Two posts carry the folding handle of a fan tray; we use 80,000 a year. The post's shoulder on the faceplate is z = 0, positive toward the user, and +y is up.

The faceplate is 0.9 thick. Its hole is 7.1 round with flats 6.3 apart, above and below. There is 40 of free depth behind it. There a thin M7 x 0.75 nut, 2 thick, clamps the post over a toothed washer of 0.8.

The handle's leg is a 4.5 rod with a 1.8 eye for a pivot pin of 1.5 at z 6.2. It hangs down when folded, swings out to 90 degrees, and must stop a little beyond that. Its domed tip reaches 2.5 past the pin and has a seat for a 4 mm ball.

The post also houses that ball and a spring 4 across behind it. The spring needs a seat at z -11.5 to press with the right force, and must be loaded after the handle is pinned. Each post takes 25 N of straight pull. It is seen and touched.

Almost every feature lies on one axis, so the post is turned from free-cutting 11SMnPb30 bar and plated for looks and wear.

The head is 10 across and 9 long. A round-ended slot, 6 wide, is milled into it from below and leaves cheeks of 2 for the pin. The slot's closed upper end stops the leg a little past 90 degrees.

Behind the shoulder comes an M7 x 0.75 stud, 5.5 long, with flats 6.2 apart. They key into the plate, so the slot keeps facing down while the nut is tightened.

A plain barrel, 6 across, runs on to z -16.5 to house the spring. The pocket is drilled 4.2 right through to the slot. That is also the tapping size for M5, so one drill serves both, and the rear 7 is tapped. Ball and spring go in from behind, and a set screw 5 long, flush with the end, puts the spring's seat at z -11.5. The barrel's wall is only 0.5 over the thread, so the set screw must not be forced.

The part in FreeCAD (millimetres):

```python
"""Handle post. Its shoulder is z = 0, and the slot opens toward -y."""

import FreeCAD as App
import Part
from FreeCAD import Vector

POST_D = 10
POST_LENGTH = 9
POST_EDGE = 0.4
STUD_D = 7
STUD_LENGTH = 5.5
STUD_FLATS = 6.2
BARREL_D, BARREL_LENGTH = 6, 16.5  # the stud runs on plain, and houses the spring
PIVOT, SLOT_WIDTH, SLOT_FLOOR = 6.2, 6, 3.3
PIN_D = 1.5
POCKET_D = 4.2
GRUB_D = 5
GRUB_TAP = 7

stud = Part.makeCylinder(STUD_D / 2, STUD_LENGTH, Vector(0, 0, -STUD_LENGTH))
stud_end = [e for e in stud.Edges if e.BoundBox.ZMax < -STUD_LENGTH + 0.01]
stud = stud.makeChamfer((STUD_D - BARREL_D) / 2, stud_end)
flats = Part.makeBox(
    POST_D, STUD_FLATS, STUD_LENGTH, Vector(-POST_D / 2, -STUD_FLATS / 2, -STUD_LENGTH)
)
stud = stud.common(flats)

barrel = Part.makeCylinder(BARREL_D / 2, BARREL_LENGTH, Vector(0, 0, -BARREL_LENGTH))

r = SLOT_WIDTH / 2
p1 = Vector(-r, -POST_D, SLOT_FLOOR)
p2 = Vector(-r, 0, SLOT_FLOOR)
p3 = Vector(r, 0, SLOT_FLOOR)
p4 = Vector(r, -POST_D, SLOT_FLOOR)
outline = Part.Wire([
    Part.LineSegment(p1, p2).toShape(),
    Part.Arc(p2, Vector(0, r, SLOT_FLOOR), p3).toShape(),
    Part.LineSegment(p3, p4).toShape(),
    Part.LineSegment(p4, p1).toShape(),
])
slot = Part.Face(outline).extrude(Vector(0, 0, POST_LENGTH))

pin = Part.makeCylinder(PIN_D / 2, 2 * POST_D, Vector(-POST_D, 0, PIVOT), Vector(1, 0, 0))

bottom = Vector(0, 0, -BARREL_LENGTH)
pocket = Part.makeCylinder(POCKET_D / 2, BARREL_LENGTH + POST_LENGTH, bottom)
grub = Part.makeCylinder(GRUB_D / 2, GRUB_TAP, bottom)

post = Part.makeCylinder(POST_D / 2, POST_LENGTH)
post_end = [e for e in post.Edges if e.BoundBox.ZMin > POST_LENGTH - 0.01]
post = post.makeChamfer(POST_EDGE, post_end)
post = post.fuse(stud).fuse(barrel).removeSplitter()
post = post.cut(slot).cut(pocket).cut(grub).cut(pin)

result = post.removeSplitter()
Part.show(result)
```
